- Closes the inner end of a folding drone arm and gives it a broad bearing at its pivot.
- Datum: where the vertical pivot axis crosses the arm's axis.
- Arm: carbon tube 16 mm outside, 14 mm bore. It ends 7 mm inboard of the datum and has a reamed 6 mm vertical hole for the pivot.
- Pivot: a fixed post, 5.95 mm in diameter.
- Hub plates: faces 11 mm below and 11 mm above the datum. A rubber washer, 18 mm outside and 2 mm thick, goes under the upper one and should be squeezed to 1.6 mm.
- Three 2.4 mm motor leads leave the tube's bore beside the post.
- Motion: 45 degrees, by hand. Stay within 22 mm of the pivot axis, and clear of a circuit board's corner 13 mm inboard of it, 5 to 7 mm below the datum.
- Load: 358 N down on the lower plate at full thrust.
- 800 a year, used outdoors.

The part is a sleeve crossed by an upright boss, with an open back for the leads. That is awkward to mould or mill, and easy to print in PA12 powder, which also slides well on the plate.

The sleeve is 20 mm across and bored 16.2 mm, which leaves 0.1 mm all round for glue. The tube stops on a step 7 mm inboard of the pivot. Behind it a 14 mm opening lets the leads out. The sleeve reaches 19 mm outboard, so its corners swing inside the 22 mm limit.

The 18 mm boss stands 1 mm below the sleeve, so only the boss rubs on the lower plate. There 358 N on 224 mm² gives 1.6 MPa. The top is cut flat at 9.4 mm, which leaves the 1.6 mm that the washer needs.

The pivot hole is 6.2 mm. It clears the post, so the tube's own reamed hole sets the arm's position.

The part in FreeCAD (millimetres):

```python
"""Arm root. Glued on the tube's end. A hub spacer passes through both as their pivot; the motor leads run beside it."""

import FreeCAD as App
import Part
from FreeCAD import Vector

LEAD_IN = 0.4
TUBE_BORE = 14
HUB_GAP = 22
PIVOT_R = 42
ARM_START = 35
ROOT_W, ROOT_BORE, ROOT_HOLE, ROOT_TAIL, ROOT_NOSE, ROOT_BOSS, ROOT_TOP = 20, 16.2, 6.2, 9, 19, 18, 9.4


def along_x(shape, x):
    """The shape turned from the z axis onto the x axis, with its base at x."""
    turn = App.Rotation(Vector(1, 1, 1), 120)
    shape.Placement = App.Placement(Vector(x, 0, 0), turn)
    return shape


root = along_x(Part.makeCylinder(ROOT_W / 2, ROOT_TAIL + ROOT_NOSE), -ROOT_TAIL)
root = root.makeChamfer(LEAD_IN, [e for e in root.Edges if isinstance(e.Curve, Part.Circle)])

boss = Part.makeCylinder(ROOT_BOSS / 2, HUB_GAP, Vector(0, 0, -HUB_GAP / 2))
root = root.fuse(boss).removeSplitter()

above = Part.makeBox(ROOT_TAIL + ROOT_NOSE + 2, ROOT_W + 2, HUB_GAP,
                     Vector(-ROOT_TAIL - 1, -ROOT_W / 2 - 1, ROOT_TOP))
root = root.cut(above)

tube_end = ARM_START - PIVOT_R
root = root.cut(along_x(Part.makeCylinder(ROOT_BORE / 2, ROOT_TAIL + ROOT_NOSE), tube_end))
root = root.cut(along_x(Part.makeCylinder(TUBE_BORE / 2, ROOT_TAIL), tube_end - ROOT_TAIL))
root = root.cut(along_x(Part.makeCone(ROOT_BORE / 2, ROOT_BORE / 2 + LEAD_IN, LEAD_IN), ROOT_NOSE - LEAD_IN))
root = root.cut(Part.makeCylinder(ROOT_HOLE / 2, 2 * HUB_GAP, Vector(0, 0, -HUB_GAP)))

result = root.removeSplitter()
Part.show(result)
```
